Inside the swivelling wheel cage of a toy robot, an upright pinion must turn a level axle at 1/1.4 of its own speed, and this gear on the axle does it. The pinion is brass, with 10 teeth of module 0.7 and 8.8 mm over the tips; its teeth span from 3.6 to 7.6 mm above the axle's centre. Taking the pinion's axis as datum, the 3 mm axle has a collar 4.6 mm across whose outer face is at 4.62 mm, and a rib of the cage runs from 9.7 to 11.3 mm. Beyond the rib a wheel is pressed on the axle, up to a shoulder at 11.6 mm. The cage's cover lies 6.8 mm below the axle's centre. A clutch limits the pinion to 45 mN m. Carpet fluff and grease are likely. 100,000 a year.

Ten teeth and a ratio of 1.4 call for 14. Face teeth on a disc let an ordinary spur pinion drive at a right angle, and they draw straight out of a mould; a bevel pair would need both gears set axially. Acetal runs well on brass and is cheap to mould.

The teeth stand between radii of 5.0 and 6.3 mm, inside the pinion's span and outside the collar. The disc is 12.9 mm across and clears the cover by 0.35 mm. The tooth roots lie 0.3 mm behind the collar's face, which leaves the pinion's tips 0.5 mm. A boss round the bore, 5.8 mm across, reaches forward to the collar and passes 0.7 mm under the pinion.

At the clutch's limit a tooth takes 45/3.5 = 13 N. It is about 2.2 mm thick at the root, 1.3 mm long and 1.3 mm high, so bending is near 16 MPa.

The bore of 2.92 mm is pressed on the axle up to the collar. The hub runs to 0.1 mm from the rib and so limits the axle's end play on that side. Toward the pinion only the wheel beyond the rib stops the axle, after 11.6 - 11.3 = 0.3 mm. With tooth roots level with the collar's face, the pinion's tips would have 0.2 mm and run into them by 0.1 mm. The flanks would jam sooner: at the inner end of the teeth they would have 0.1 mm of backlash and lose 0.08 mm of it for each 0.1 mm toward the pinion, so it would be gone after 0.12 mm at the latest.

The roots are therefore set back by the whole 0.3 mm. With the axle hard toward the pinion, the tips keep 0.2 mm and the flanks 0.1 mm at the inner end. With the axle hard the other way, the teeth stand 0.3 + 0.1 = 0.4 mm further out. They are 0.1 mm taller for that, and still overlap the pinion's teeth by 0.7 mm.

The model, in CadQuery:

```python
"""Crown wheel. Built along z with its teeth up, its seat on the axle's collar on z = 0: 4.62 mm from the pinion's axis, toward which z points."""

import cadquery as cq

JOURNAL_D = 3
CAGE_MODULE = 0.7
SHIFT = 0.4
PINION = 10
CROWN_TEETH = 14
CAGE_RIB_X = 10.5


def turned(profile):
    """A profile of (r, z) turned about z."""
    return cq.Workplane("XZ").polyline(profile).close().revolve(360, (0, 0, 0), (0, 1, 0))


def bore(d, z0, z1):
    """A hole with a lead-in at each end."""
    r = d / 2
    return turned([(0, z0), (r + 0.25, z0), (r, z0 + 0.3), (r, z1 - 0.3), (r + 0.25, z1), (0, z1)])


CROWN_X = CAGE_MODULE * (PINION / 2 + SHIFT + 1.2)  # the face of the axle's collar, from the pinion's axis
ROOT_Z = -0.3  # the root of the crown's teeth, set back by the axle's end play toward the pinion
CROWN_TOOTH = [(5.0, 0.92, 0.34, 1.35), (6.3, 1.28, 0.27, 1.3)]  # radius, half width at root and tip, height

hub = CROWN_X - CAGE_RIB_X + 0.9  # 0.1 from the rib
crown = turned([(0, hub), (2.9, hub), (3, ROOT_Z - 1.6), (6.4, ROOT_Z - 1.6), (6.45, ROOT_Z), (2.9, ROOT_Z), (2.85, 0), (0, 0)])  # a boss seats on the collar
sections = [
    cq.Wire.makePolygon(
        [cq.Vector(r, -root, ROOT_Z - 0.1), cq.Vector(r, root, ROOT_Z - 0.1), cq.Vector(r, tip, ROOT_Z + high), cq.Vector(r, -tip, ROOT_Z + high)],
        close=True,
    )
    for r, root, tip, high in CROWN_TOOTH
]
tooth = cq.Workplane(obj=cq.Solid.makeLoft(sections, True))
for k in range(CROWN_TEETH):
    crown = crown.union(tooth.rotate((0, 0, 0), (0, 0, 1), 360 * (k + 0.5) / CROWN_TEETH))

result = crown.cut(bore(JOURNAL_D - 0.08, hub, 0))
```
